A moulded PA6 block has a round vacuum chamber that is open below. This part closes it for good and must not leak.

Measured from the chamber's flat rim, which faces down:
- The chamber is 13.0 mm across and its rim 15.4 mm.
- A suction port opens through the chamber's side. Its lower edge is 1.35 mm above the rim.
- The table is 3.0 mm below the rim. A band 0.8 mm thick passes between table and plug.

Suction reaches 45 kPa. The block takes up moisture and swells, and the assembly is gas sterilised. We need 30,000 a year.

The plug sits outside the rim, so suction pulls it onto its seat: 45 kPa over 133 mm² is 6.0 N. The joint is pressed together, not peeled.

It is moulded in PA6, like the block, so both swell alike and the bond is not sheared. The disc is 15.4 mm across, to cover the whole rim, and 1.2 mm thick. That leaves 1.8 mm above the table for the band.

A ring-shaped spigot, 12.7 mm across, centres it with 0.15 mm a side for adhesive. It is 1 mm high, so it stays 0.35 mm below the port. Making it a ring 0.9 mm wide avoids a thick lump in the middle, which would sink. The gate is on the disc's rim, away from the bonded face.

The part in CadQuery (millimetres):

```python
"""Chamber plug. Shuts the vacuum chamber; the suction draws it onto its seat"""

import math

import cadquery as cq

WALL, DRAFT = 1.2, 0.6
ROOT_ROUND = 0.4
CHAMBER_D = 13
SPIGOT_D, SPIGOT_H, SPIGOT_W = 12.7, 1, 0.9  # locates the plug, with a bond line round it

plug_r = CHAMBER_D / 2 + WALL
spigot_r = SPIGOT_D / 2
plug_draft = WALL * math.tan(math.radians(DRAFT))
spigot_draft = SPIGOT_H * math.tan(math.radians(2 * DRAFT))

plug = (
    cq.Workplane("XZ")
    .polyline(
        [
            (0, -WALL),
            (plug_r, -WALL),
            (plug_r - plug_draft, 0),
            (spigot_r, 0),
            (spigot_r - spigot_draft, SPIGOT_H),
            (spigot_r - SPIGOT_W + spigot_draft, SPIGOT_H),
            (spigot_r - SPIGOT_W, 0),
            (0, 0),
        ]
    )
    .close()
    .revolve(360, (0, 0, 0), (0, 1, 0))
    # the root inside the spigot is the smallest circle
    .edges(cq.selectors.RadiusNthSelector(0))
    .fillet(ROOT_ROUND)
)

result = plug
```
